Two of these shear an asparagus spear from both sides, just after soft lips have gripped it. One part should serve both jaws. Sixty a year, plus spares, since users will change them.

Datum: the jaw's pivot axis, and the line where the jaws meet, 12 beside it. The spear, 8 to 20 thick, stands on that line, 32 ahead of the pivot. The lips reach 3 past the line and must touch first.

The jaw has a flat ledge from 12 to 19 outward of the line, which starts 18 ahead, with holes for 2.2 mm tapping screws at 22 and 38 ahead, 15.5 outward. The jaw ends 52 ahead, and its outer front corner is rounded to 13. Screw heads near the pivot reach to 10.5 ahead. The other blade works 0.5 mm above or below.

Each blade pushes with up to 58 N. Plant sap, soil and washing.

Sap and washing rule out carbon steel, and soil blunts anything soft, so it is hardened 420 stainless. The outline is laser-cut from 1 mm sheet; then it is hardened, and the edge is ground.

The edge runs from 12 to 54 ahead and stands 1 past the meeting line. Two blades thus overlap by 2 and cut right through, and the lips still lead by 2.

Only one face is bevelled, at 18°, over 3.1 mm. The flat faces pass each other, so nothing wedges them apart. The holes are plain 2.4, without countersinks: turned over, the same blade fits the other jaw with its flat face the right way.

It spans 13 mm from ledge to edge, and the ledge holds it over 31 mm, from 18 ahead to the cut-off corner. If a quarter of the 58 N pushed it sideways, that would be 190 N mm on 5.2 mm³, or 36 MPa.

The outer front corner is cut off to follow the jaw's rounding.

The part in build123d (millimetres):

```python
"""Blade. In the right jaw's coordinates, with its flat face up; turned over, it fits the left."""

import math
from build123d import *

RIGHT, LEFT = SIDES = (-1, 1)
DOWN = (0, 0, -1)
FRONT = (1, 0, 0)
UNDER = (Align.CENTER, Align.CENTER, Align.MAX)
CLEAR = {2: 2.4, 2.5: 2.9, 3: 3.4, 4: 4.5, 5: 5.5, 6: 6.6, 8: 9, 10: 11}
JAW_M = 2
JAW_TEETH = 12
JAW_Y = JAW_M * JAW_TEETH / 2
CUP_W = 19
BLADE_T = 1
BLADE_X = (12, 54)
BLADE_OVER = 1
BLADE_BEVEL = 18
LEDGE = 12
BLADE_SCREWS = [(x, (LEDGE + CUP_W) / 2) for x in (22, 38)]


def drill(places, d, depth):
    """Holes that go down from each place."""
    with Locations(*places):
        Cylinder(d / 2, depth, align=UNDER, mode=Mode.SUBTRACT)


def outline(points, r=0):
    with BuildSketch() as shape:
        Polygon(*points, align=None)
        if r:
            fillet(shape.vertices(), r)
    return shape.sketch


def on_jaw(side, points):
    """From an outline's x and y to the jaw's own coordinates, whose z is its pivot."""
    return [(x, side * (y - JAW_Y)) for x, y in points]


(heel, tip), edge = BLADE_X, JAW_Y + BLADE_OVER
with BuildPart() as blade:
    extrude(outline(on_jaw(RIGHT, [(heel, -BLADE_OVER), (heel, CUP_W), (tip - 10, CUP_W), (tip, 6), (tip, -BLADE_OVER)])), amount=BLADE_T, dir=DOWN)
    back = edge - BLADE_T / math.tan(math.radians(BLADE_BEVEL))
    extrude(Plane.YZ * outline([(edge, 0), (edge, -BLADE_T), (back, -BLADE_T)]), amount=tip, dir=FRONT, mode=Mode.SUBTRACT)
    drill(on_jaw(RIGHT, BLADE_SCREWS), CLEAR[2], BLADE_T)

result = blade.part
```
